This piece holds a stepper and the fixed bearings of a router's feed screw in line. Distances run back from the motor face.

- Motor: four M4 screws on a 47.14 mm square, and a centring ring 40 mm across, up to 2.5 deep.
- Coupling: 25 mm across, from 4 to 34. A straight key from above must reach its clamp screws, 9 mm to either side of the axis.
- Locknut: seats at 45; a 13 mm socket tightens it from the motor side. Behind it a 16.5 mm spacer turns.
- Bearings: 26 mm outside, stacked from 50 to 70. Their seals, up to 22.5 mm across, must stay free.
- Cover behind: 52 mm across, its flange at 72.5; four M4 screws on a 38 mm circle at 45° and a 3 mm pin 19 above the axis.
- Frame plate: 30 below the axis; M6 screws at 24 and 60, 5 mm dowels at 42, all 22 to either side.
- Thrust 210 N either way; wood dust; mass matters. 20 a year.

One block keeps motor and bearings in line, so I mill 7075 aluminium to 60 mm square and 72 long, then bore it from both ends on the lathe. Aluminium keeps it light, and at 20 a year no casting pattern pays.

The coupling gets a 30 mm bore, 2.5 clear all round. Its floor is at 45, level with the locknut's seat, so the socket takes the whole hexagon. Behind it a 5 mm web takes the thrust towards the motor. The web touches only the outer ring, because a relief 22.5 across and 1 deep frees the seal. Its 17.5 hole leaves 0.5 round the turning spacer, a narrow way for dust.

The window on top is 24 by 30. It goes 21.5 down, to 8.5 above the axis. There the bore is more than 24 wide, so the window opens over its full width and a key 9 off the axis passes. The feet are tapped from below, 12 deep, which needs no side flanges.

CAD program (FreeCAD, mm):

```python
"""Drive housing."""

import math
import FreeCAD as App
import Part
from FreeCAD import Vector

EDGE = 0.3  # broken edge
LEAD_IN = 0.5  # chamfer of the bearing seat, the web's hole, the window and the dowel holes
DRILL_POINT = 118
COARSE_PITCH = {4: 0.7, 5: 0.8, 6: 1}
TAP_SINK = 0.5  # a tapped mouth is countersunk this much a side
TAP_ROOM = 3.5  # drilled beyond the thread
DOWEL_D, DOWEL_DEPTH = 5, 8  # H7, for the router's dowels ISO 8734, two in the underside
DOWEL_DRILL, REAM_ROOM = 4.8, 1
BEARING_D = 26  # the seat is H7, one bore for both bearings
BEARING_SEAL_D = 22.5  # shoulders stay outside this, on the outer ring
SEAL_RELIEF = 1
FACE = 60
AXIS_HEIGHT = FACE / 2
CORNER_R = 1
HOUSING_LENGTH = 72
MOTOR_SQUARE = 47.14  # NEMA 23
MOTOR_TAP = 4
MOTOR_TAP_DEPTH = 12
RECESS_D, RECESS_DEPTH = 40, 2.5  # H8, true to the bearings; a NEMA 23 motor is centred in it by a ring of 40 on its spigot of 38.1, fitted with the motor
COUPLING_BORE, COUPLING_DEPTH = 30, 45  # the locknut seats level with this floor, so a socket takes its whole hexagon
WEB_HOLE = 17.5
SEAT_Y = 50  # shoulder of the fixed bearings
WINDOW_WIDTH, WINDOW_LENGTH, WINDOW_R = 24, 30, 5  # a straight key reaches both clamp screws of a 25 x 30 coupling, 9 to either side of the axis
WINDOW_Y, WINDOW_DEPTH = 20, 21.5
FOOT_TAP, FOOT_TAP_DEPTH = 6, 12
FOOT_SPAN = 44
FOOT_Y = (24, 60)  # the dowels stand midway
COVER_PCD = 38
COVER_SCREW = 4
COVER_TAP_DEPTH = 10
PIN_D = 3
PIN_DEPTH = 6


def rectangle_holes(across, along):
    return [(i * across / 2, j * along / 2) for i, j in ((1, 1), (-1, 1), (-1, -1), (1, -1))]


def circle_holes(pcd):
    """Four places on a bolt circle, at 45 degrees."""
    return rectangle_holes(pcd * math.cos(math.radians(45)), pcd * math.sin(math.radians(45)))


MOTOR_HOLES = rectangle_holes(MOTOR_SQUARE, MOTOR_SQUARE)
COVER_HOLES = circle_holes(COVER_PCD)
FOOT_X = (-FOOT_SPAN / 2, FOOT_SPAN / 2)
FOOT_DOWEL_Y = sum(FOOT_Y) / 2


def point_length(d):
    return d / 2 / math.tan(math.radians(DRILL_POINT / 2))


def tap_drill(size):
    return size - COARSE_PITCH[size]


def front(y):
    """A plane across the axis that looks toward the motor."""
    return App.Placement(Vector(0, y, 0), App.Rotation(Vector(1, 0, 0), 90))


def back(y):
    """A plane across the axis that looks away from the motor."""
    return App.Placement(Vector(0, y, 0), App.Rotation(Vector(0, 0, 1), 180) * App.Rotation(Vector(1, 0, 0), 90))


UNDERSIDE = App.Placement(Vector(0, 0, -AXIS_HEIGHT), App.Rotation(Vector(0, 1, 0), 180))


def drilled_hole(d, depth, mouth_d, mouth_angle=90):
    """A blind hole under z = 0, with its countersink and the drill's point."""
    sink = (mouth_d - d) / 2 / math.tan(math.radians(mouth_angle / 2))
    profile = Part.makePolygon([
        Vector(0, 0, 0),
        Vector(0, 0, -depth - point_length(d)),
        Vector(d / 2, 0, -depth),
        Vector(d / 2, 0, -sink),
        Vector(mouth_d / 2, 0, 0),
        Vector(0, 0, 0),
    ])
    return Part.Face(profile).revolve(Vector(0, 0, 0), Vector(0, 0, 1), 360)


def tapped_hole(size, depth):
    core = drilled_hole(tap_drill(size), depth + TAP_ROOM, size + 2 * TAP_SINK)
    thread = Part.makeCylinder(size / 2, depth, Vector(0, 0, -depth))
    return core.fuse(thread).removeSplitter()


def reamed_hole():
    core = drilled_hole(DOWEL_DRILL, DOWEL_DEPTH + REAM_ROOM, DOWEL_D + 2 * LEAD_IN)
    bore = Part.makeCylinder(DOWEL_D / 2, DOWEL_DEPTH, Vector(0, 0, -DOWEL_DEPTH))
    return core.fuse(bore).removeSplitter()


def placed(hole, plane, points):
    """Copies of the hole at those points of the plane."""
    return [hole.transformed((plane * App.Placement(Vector(x, y, 0), App.Rotation())).toMatrix()) for x, y in points]


motor_hole = tapped_hole(MOTOR_TAP, MOTOR_TAP_DEPTH)
cover_hole = tapped_hole(COVER_SCREW, COVER_TAP_DEPTH)
foot_hole = tapped_hole(FOOT_TAP, FOOT_TAP_DEPTH)
pin_hole = drilled_hole(PIN_D, PIN_DEPTH, PIN_D + 2 * EDGE)
dowel_hole = reamed_hole()

housing = Part.makeBox(FACE, HOUSING_LENGTH, FACE, Vector(-FACE / 2, 0, -FACE / 2))
housing = housing.makeFillet(CORNER_R, [e for e in housing.Edges if abs(e.CenterOfMass.y - HOUSING_LENGTH / 2) < 1e-3])
end_edges = [e for e in housing.Edges if min(abs(e.CenterOfMass.y), abs(e.CenterOfMass.y - HOUSING_LENGTH)) < 1e-3]
housing = housing.makeChamfer(EDGE, end_edges)

# recess, coupling bore, web and bearing seat, as radius and y
relief_y = SEAT_Y - SEAL_RELIEF
bore_profile = [
    (0, 0),
    (RECESS_D / 2 + EDGE, 0),
    (RECESS_D / 2, EDGE),
    (RECESS_D / 2, RECESS_DEPTH),
    (COUPLING_BORE / 2, RECESS_DEPTH),
    (COUPLING_BORE / 2, COUPLING_DEPTH),
    (WEB_HOLE / 2, COUPLING_DEPTH),
    (WEB_HOLE / 2, relief_y - LEAD_IN),
    (WEB_HOLE / 2 + LEAD_IN, relief_y),
    (BEARING_SEAL_D / 2, relief_y),
    (BEARING_SEAL_D / 2, SEAT_Y),
    (BEARING_D / 2, SEAT_Y),
    (BEARING_D / 2, HOUSING_LENGTH - LEAD_IN),
    (BEARING_D / 2 + LEAD_IN, HOUSING_LENGTH),
    (0, HOUSING_LENGTH),
    (0, 0),
]
bore_wire = Part.makePolygon([Vector(r, y, 0) for r, y in bore_profile])
housing = housing.cut(Part.Face(bore_wire).revolve(Vector(0, 0, 0), Vector(0, 1, 0), 360))

window = Part.makeBox(
    WINDOW_WIDTH, WINDOW_LENGTH, WINDOW_DEPTH,
    Vector(-WINDOW_WIDTH / 2, WINDOW_Y - WINDOW_LENGTH / 2, FACE / 2 - WINDOW_DEPTH),
)
window = window.makeFillet(
    WINDOW_R, [e for e in window.Edges if abs(e.CenterOfMass.z - (FACE / 2 - WINDOW_DEPTH / 2)) < 1e-3]
)
housing = housing.cut(window)
window_rim = [
    e for e in housing.Edges
    if abs(e.CenterOfMass.z - FACE / 2) < 1e-3
    and abs(e.CenterOfMass.x) < WINDOW_WIDTH / 2 + 1e-3
    and abs(e.CenterOfMass.y - WINDOW_Y) < WINDOW_LENGTH / 2 + 1e-3
]
housing = housing.makeChamfer(LEAD_IN, window_rim)

holes = placed(motor_hole, front(0), MOTOR_HOLES)
holes += placed(cover_hole, back(HOUSING_LENGTH), COVER_HOLES)
holes += placed(pin_hole, back(HOUSING_LENGTH), [(0, COVER_PCD / 2)])
holes += placed(foot_hole, UNDERSIDE, [(x, y) for x in FOOT_X for y in FOOT_Y])
holes += placed(dowel_hole, UNDERSIDE, [(x, FOOT_DOWEL_Y) for x in FOOT_X])
housing = housing.cut(holes)

result = housing
Part.show(result)
```
